We need the metal part of a drive wheel whose gear reducer sits inside it. It carries a bonded polyurethane tyre, 34 mm wide, and up to 1,548 N and 60 N m. Customers unbolt it with hand tools when the tyre is worn. 600 a year, indoors.

Datum: the seat on the output flange. The flange has a 17.97 mm pilot, 2.7 mm high, and six M5 threads, 7.3 mm deep, on a 31 mm circle. Inward of the datum stands the fixed reducer: 54.2 mm across up to 0.6 mm from the seat, screw heads out to 65.5 mm across up to 3 mm, and 66 mm across from 6 mm on. A fixed wall follows at 32.5 mm. Outward, a cap covers the screws; it leaves a space 43.4 mm across up to 4.2 mm from the seat, and its rim comes down to 2.7 mm.

The reducer fills the wheel almost to the rim, so the hub is a thin cup, and 42CrMo4 lets its walls stay thin. It is turned, with pilot bore and seat cut in one chucking so the tyre runs true.

The rim has a 67.5 mm bore, 0.75 mm clear of the reducer, and is 72 mm outside. It reaches 31.5 mm inward, 1 mm short of the wall. The web is 2.5 mm thick to pass under the cap's rim. A countersunk M5 head is 3.1 mm high, so a 43 mm boss thickens the middle to 4 mm.

At 60 N m the screw circle carries 60 / 0.0155 = 3.9 kN. Six screws at about 7 kN each, with a friction of 0.12, hold 5 kN.

Two grooves, 3 mm wide and 0.8 mm deep, keep the tyre from creeping sideways. The band between them is knurled against turning.

The model, in CadQuery:

```python
"""Wheel hub. The primed rim holds the tread by two grooves, and against turning by the knurl between them, which isn't drawn.
z is 0 on the rim's inward end and points outward; the brief's datum, the seat on the flange, is at z = 31.5."""

import math
import cadquery as cq


def polar(radius, angle, centre=(0, 0)):
    return (centre[0] + radius * math.cos(math.radians(angle)), centre[1] + radius * math.sin(math.radians(angle)))


def ring_of(radius, count, start=0):
    return [polar(radius, start + 360 * k / count) for k in range(count)]


CLEARANCE = {2.5: 2.7, 3: 3.4, 4: 4.5, 5: 5.5}
COUNTERSINK = {3: 6.72, 4: 8.96, 5: 11.2}  # ISO 10642 heads
LEAD_IN = 0.3
WHEEL_W = 34
RIM_D, RIM_BORE, WEB_T, BOSS_D, BOSS_H = 72, 67.5, 2.5, 43, 1.5
RIM_GROOVES = (3, 28)
RIM_GROOVE_W = 3
RIM_GROOVE_DEPTH = 0.8
WHEEL_PILOT_D = 18
WHEEL_SCREWS = ring_of(15.5, 6, 30)


def chamfered(profile):
    """The corners of a half section (r, z), where a third number is the chamfer at that corner."""
    points = []
    for before, corner, after in zip(profile[-1:] + profile[:-1], profile, profile[1:] + profile[:1]):
        if len(corner) == 2:
            points.append(corner)
            continue
        for other in (before, after):
            share = corner[2] / math.dist(corner[:2], other[:2])
            points.append(tuple(a + (b - a) * share for a, b in zip(corner[:2], other[:2])))
    return points


WHEEL_HUB_PROFILE = [
    (RIM_BORE / 2, 0, 0.5), (RIM_D / 2, 0), (RIM_D / 2, WHEEL_W), (BOSS_D / 2, WHEEL_W), (BOSS_D / 2, WHEEL_W + BOSS_H, LEAD_IN), (WHEEL_PILOT_D / 2, WHEEL_W + BOSS_H),
    (WHEEL_PILOT_D / 2, WHEEL_W - WEB_T, LEAD_IN), (RIM_BORE / 2, WHEEL_W - WEB_T, 1)]


def rim_groove(z):
    return (
        cq.Workplane("XY", origin=(0, 0, z))
        .circle(RIM_D / 2 + 1)
        .circle(RIM_D / 2 - RIM_GROOVE_DEPTH)
        .extrude(RIM_GROOVE_W)
    )


hub = cq.Workplane("XZ").polyline(chamfered(WHEEL_HUB_PROFILE)).close().revolve(360, (0, 0, 0), (0, 1, 0))
for z in RIM_GROOVES:
    hub = hub.cut(rim_groove(z))

hub = (
    hub.faces(">Z")
    .workplane(origin=(0, 0, 0))
    .pushPoints(WHEEL_SCREWS)
    .cskHole(CLEARANCE[5], COUNTERSINK[5], 90)
)

result = hub
```
